This plate carries a 250 g waddling toy on two axles, 112 mm apart, and everything else stands on it. From the plate's centre, x runs along it and y to the rear. The axles lie at x = ±56 with 19 mm wheels; four 3 mm thick supports with tabs 11 mm wide stand over them, outer faces at y = ±30. A 9 mm thick leg fills y = −17 to −8, with three 8 mm tabs centred at x = −32, −17 and −2. Its brace has a tab at x = −50.7 to −47.7, y = 1 to 9. Two ankle caps take 2 mm screws 12.8 mm apart in y, centred on (58, 2.1) and (−58, 0). Three 3 mm pins are gripped at (±62.5, 23) and (−62.5, −23), and a 1.2 mm cord passes at (−45.5, −18.5). We need 2,000 a year for dry classrooms, within 160 × 100 mm.

Everything meets this plate through tabs, pins or screws at right angles to it, so a flat laser-cut piece of 3 mm plywood does the whole job. It measures 140 × 60 mm and covers the wheels lengthwise, which end at x = ±65.5.

With all 2.5 N at mid-span, the bending moment is 2.5 × 112/4 = 70 N mm. A leg mortise leaves 49.4 mm of width there, so the stress is only 70/(49.4 × 3²/6) = 0.9 MPa.

Mortises are 0.2 mm wider than their tabs. The axle supports sit in notches open at the long edges, 11.2 mm wide and 3 mm deep, which puts them flush with the sides. Screw holes are 2.4 mm; the pin holes are drilled to 2.9 mm to grip. The cord hole is 2.4 mm. A half circle is engraved 0.3 mm deep in the top.

The model, in CadQuery:

```python
"""Base."""

import cadquery as cq

PLY = 3
TAB_PLAY = 0.2  # a mortise is this much larger than its tab
END_PLAY = 0.3  # between plates that move on each other
PLY_PLAY = 0.5  # where the plywood's own thickness sets the gap
PIN_GRIP = 2.9
M2_HOLE = 2.4
BASE_L = 140
BASE_W = 60
AXLE_X = 56
BRACKET_TAB = 11
CLEAT_X = 62.5
CLEAT_Y = 23
CLEATS = ((-CLEAT_X, CLEAT_Y), (CLEAT_X, CLEAT_Y), (-CLEAT_X, -CLEAT_Y))  # the pins at three corners
SEAM_AT, SEAM_R, SEAM_FROM, SEAM_W, SEAM_DEPTH = (50, -3), 11.5, 100, 0.15, 0.3  # a half circle round the narrow leg's toe
LEG_FRONT = -17
LEG_BACK = LEG_FRONT + 3 * PLY
SLOT_X = -11.5
LEG_TABS, LEG_TAB_W = (-20.5, -5.5, 9.5), 8
MORTISE_LEAD = 1.5  # the mortises stand open in front of the leg
CORD_HOLE = (-45.5, -18.5)  # in the base
GUSSET_FOOT = (1, 9)
REAR_SPACER = 15
BACK_FRONT = LEG_BACK + REAR_SPACER + PLY_PLAY
ANKLE_X = 58
BLOCK_W = 8
BLOCK_SCREWS = 12.8
LUG_AHEAD = 1.5
LUG_OUT = BLOCK_W / 2 + END_PLAY  # from the ankle's axis to the lug's outer face
LUG_IN = LUG_OUT + PLY
GUSSET_X = -ANKLE_X + LUG_IN
NARROW_W = 24
JOURNAL_L = 3.9
RIGHT_THIGH_FRONT = BACK_FRONT - JOURNAL_L + END_PLAY
HIP_BACK = RIGHT_THIGH_FRONT - END_PLAY - PLY  # rear face of the rear cheek
ANKLE_Y = HIP_BACK - 3 * PLY + NARROW_W / 2 - LUG_AHEAD
CORD_D = 1.2


def toe_seam():
    inner, outer = SEAM_R - SEAM_W / 2, SEAM_R + SEAM_W / 2
    return (
        cq.Workplane("XY")
        .transformed(offset=(*SEAM_AT, PLY), rotate=(0, 0, SEAM_FROM))
        .moveTo(outer, 0)
        .threePointArc((0, outer), (-outer, 0))
        .threePointArc((-SEAM_R, -SEAM_W / 2), (-inner, 0))
        .threePointArc((0, inner), (inner, 0))
        .threePointArc((SEAM_R, -SEAM_W / 2), (outer, 0))
        .close()
        .extrude(-SEAM_DEPTH)
    )


mortise = 3 * PLY + MORTISE_LEAD + TAB_PLAY / 2
screws = [
    (x, y + side * BLOCK_SCREWS / 2)
    for x, y in ((ANKLE_X, ANKLE_Y), (-ANKLE_X, 0))
    for side in (-1, 1)
]

base = (
    cq.Workplane("XY")
    .box(BASE_L, BASE_W, PLY, centered=(True, True, False))
    .edges("|Z").edges("<Y").fillet(1)
    .edges("|Z").edges(">Y").fillet(5)
)
base = (
    base
    .rarray(2 * AXLE_X, BASE_W, 2, 2)
    .rect(BRACKET_TAB + TAB_PLAY, 2 * PLY)
    .cutBlind(PLY)
    .pushPoints([(SLOT_X + tab, LEG_FRONT - MORTISE_LEAD + mortise / 2) for tab in LEG_TABS])
    .rect(LEG_TAB_W + TAB_PLAY, mortise)
    .cutBlind(PLY)
    .pushPoints([(GUSSET_X + PLY / 2, sum(GUSSET_FOOT) / 2)])
    .rect(PLY + TAB_PLAY, GUSSET_FOOT[1] - GUSSET_FOOT[0] + TAB_PLAY)
    .cutBlind(PLY)
    .pushPoints(screws)
    .circle(M2_HOLE / 2)
    .cutBlind(PLY)
    .pushPoints([CORD_HOLE])
    .circle(CORD_D)
    .cutBlind(PLY)
    .pushPoints(CLEATS)
    .circle(PIN_GRIP / 2)
    .cutBlind(PLY)
)

result = base.cut(toe_seam())
```
